These posts stand in a safety fence round a welding robot, with a panel on either side; one in five has a sensor housing on one side instead, held at the two lower panel screws' heights. The post's top, with a 3 mm cap, is 2,100 mm above the floor, and it stands on a 10 mm foot plate; each panel of about 22 kg is held by M8 screws 220, 1,100 and 1,980 mm above the floor, in the two faces that look along the fence, where only the outside can be reached and a blind nut needs an 11 mm hole. Someone may push with 500 N at 1.1 m height, square to the fence; 100 a year, indoors.

A push at 1.1 m bends the post most at its foot: 500 × 1,090 = 545 N m. A 60 × 60 × 3 mm tube in S235 has a section modulus of about 11,700 mm³, so it sees 47 MPa and gives about 3 mm at the point of the push. Square tube also offers flat faces to both panels.

Sawn to 2,087 mm, it makes up the height with foot and cap. Three 11 mm holes go into each of two opposite faces, at the panels' heights. A 3 mm wall is too thin for a good M8 thread, hence the blind nuts. These faces look along the fence, toward the panels, so the holes sit near the middle of the bending section and cost little strength.

All holes are drilled in one jig. Both sides are alike, so a half turn about its length does no harm. The ends differ, though: the lowest holes are 210 mm from the foot end and the highest 117 mm from the top end, so a tube welded on upside down would have all its holes 93 mm too low. The foot end must be marked while the tube is in the jig.

CAD program (build123d, mm):

```python
"""Line post."""

from collections import namedtuple
from build123d import *

FENCE_HEIGHT = 2100
POST, POST_WALL, POST_CAP = 60, 3, 3
Nut = namedtuple("Nut", "m hole head long thread")  # blind rivet nuts in the thin tubes
NUT_8 = Nut(8, 11, 12, 17, 8)
FOOT_THICK = 10
PANEL_FOOT = 110
PANEL_HEIGHT = 1980
PANEL_MID = PANEL_FOOT + PANEL_HEIGHT / 2
LINK_RISE = (-880, 0, 880)  # the three links of a panel's side, from its middle
DOWN = (Align.CENTER, Align.CENTER, Align.MAX)


def facing(origin, z, x=None):
    """A frame at origin whose z points along z."""
    return Location(Plane(origin, x_dir=x or ((0, 1, 0) if z[0] else (1, 0, 0)), z_dir=z))


def holes(at, spots, d, depth):
    """Round holes that go depth into the face at."""
    with Locations(at), Locations(*spots):
        Cylinder(d / 2, depth, align=DOWN, mode=Mode.SUBTRACT)


def box_tube(w, h, wall, z0, z1):
    """Hollow section along z, with the mill's corner radius of two walls."""
    with BuildSketch(Plane.XY.offset(z0)) as outline:
        RectangleRounded(w, h, 2 * wall)
        RectangleRounded(w - 2 * wall, h - 2 * wall, wall, mode=Mode.SUBTRACT)
    extrude(outline.sketch, z1 - z0)


POST_TOP = FENCE_HEIGHT - POST_CAP


def post_face(angle, z=0):
    """A frame on the post's face that looks toward angle; its y is up."""
    return Rot(0, 0, angle) * facing((POST / 2, 0, z), (1, 0, 0))


def post_tube(linked):
    """The tube, with holes for the panel links' nuts on the faces named."""
    box_tube(POST, POST, POST_WALL, FOOT_THICK, POST_TOP)
    for angle in linked:
        holes(post_face(angle, PANEL_MID), [(0, z) for z in LINK_RISE], NUT_8.hole, POST_WALL)


with BuildPart() as post:
    post_tube((0, 180))

result = post.part
```
